This gear sits on the wheel axle of a robot vacuum cleaner and is the last stage of its drive. Datum: the axle's axis, at the middle between its two bushes.

The bushes' inner faces are 6.65 mm to either side. The axle is steel, 3.94 mm, knurled between them. A PA6 pinion with 16 teeth of module 0.7 runs 25.2 mm away; its teeth extend from 2.5 to 6.5 mm to one side of the datum. The gear must turn 3.5 times slower than the pinion. A worm 6.8 mm thick crosses the middle plane 11.7 mm above the axle, so nothing of the gear's disc may come within 3.6 mm of that plane. The housing is 42 mm across inside.

The wheel turns at 60 rpm with 0.06 N m, and with 0.2 when the tyre slips. If it jams, the gear sees 0.35 for up to a second. Greased and closed for life; 60,000 a year.

Sixteen teeth times 3.5 makes 56, and (56 + 16) × 0.7/2 gives the 25.2 mm. The tips reach 40.6 mm, inside the 42 mm housing.

The worm pushes the disc to one side. The teeth run from 4.2 to 6.5 mm off the middle, 0.8 clear of the worm. On that 2.3 mm face a jammed wheel puts 0.35/0.0196 = 18 N, about 27 MPa at the tooth root. Acetal takes that, and it wears well against a PA6 pinion. The teeth are straight, so they come out of a simple mould, gated at the hub to fill evenly.

The web is recessed to 1.6 mm. An 8 mm hub runs through to the other bush. It is 13 mm long in a gap of 13.3, so it also holds the axle endways.

The bore grips the knurl over 8 mm; the other 5 are opened to 4.8 mm as a lead-in for pressing.

The part in CadQuery (millimetres):

```python
"""Axle gear."""

from math import acos, cos, degrees, pi, radians, sin, tan
import cadquery as cq

THIN = 1.6
DRAFT = 1
FINE = 0.6
AXLE_D = 4
AXLE_GRIP = 8
JOURNAL_D = 3.94
GEAR_FACE = 6.5
GEAR_BACK = 4.2
AXLE_M = 0.7
AXLE_TEETH = 56


def polar(r, angle):
    return r * cos(radians(angle)), r * sin(radians(angle))


def teeth(plane, module, count, thinned=0.06):
    """A 20 degree involute gear with a tooth on +x."""
    pressure, pitch = radians(20), module * count / 2
    base, root = pitch * cos(pressure), pitch - module * 1.25
    tip = pitch + module
    start = max(base, root)
    middle = (start + tip) / 2

    def half(r):
        roll = acos(base / max(r, base))
        return degrees((pi / 2 - thinned / module) / count + tan(pressure) - pressure - tan(roll) + roll)

    profile = plane.moveTo(*polar(start, -half(start)))
    for k in range(count):
        angle = 360 * k / count
        if k:
            profile = profile.lineTo(*polar(start, angle - half(start)))
        profile = (
            profile
            .threePointArc(polar(middle, angle - half(middle)), polar(tip, angle - half(tip)))
            .lineTo(*polar(tip, angle + half(tip)))
            .threePointArc(polar(middle, angle + half(middle)), polar(start, angle + half(start)))
        )
    return profile.close()


gear = teeth(
    cq.Workplane("XY", origin=(0, 0, GEAR_BACK)), AXLE_M, AXLE_TEETH, thinned=0.1
).extrude(GEAR_FACE - GEAR_BACK)

recess = (
    cq.Workplane("XY", origin=(0, 0, GEAR_BACK + THIN))
    .circle(33 / 2)
    .circle(9.2 / 2)
    .extrude(GEAR_FACE - GEAR_BACK - THIN)
)
hub = (
    cq.Workplane("YX", origin=(0, 0, GEAR_BACK))
    .circle(8 / 2)
    .extrude(GEAR_BACK + GEAR_FACE, taper=FINE)
)
bore = (
    cq.Workplane("XY", origin=(0, 0, -GEAR_FACE))
    .circle((JOURNAL_D - 0.05) / 2)
    .extrude(2 * GEAR_FACE)
)
lead_in = (
    cq.Workplane("XY", origin=(0, 0, -GEAR_FACE))
    .circle((AXLE_D + 0.8) / 2)
    .extrude(2 * GEAR_FACE - AXLE_GRIP, taper=DRAFT)
)

result = gear.cut(recess).union(hub).cut(bore).cut(lead_in)
```
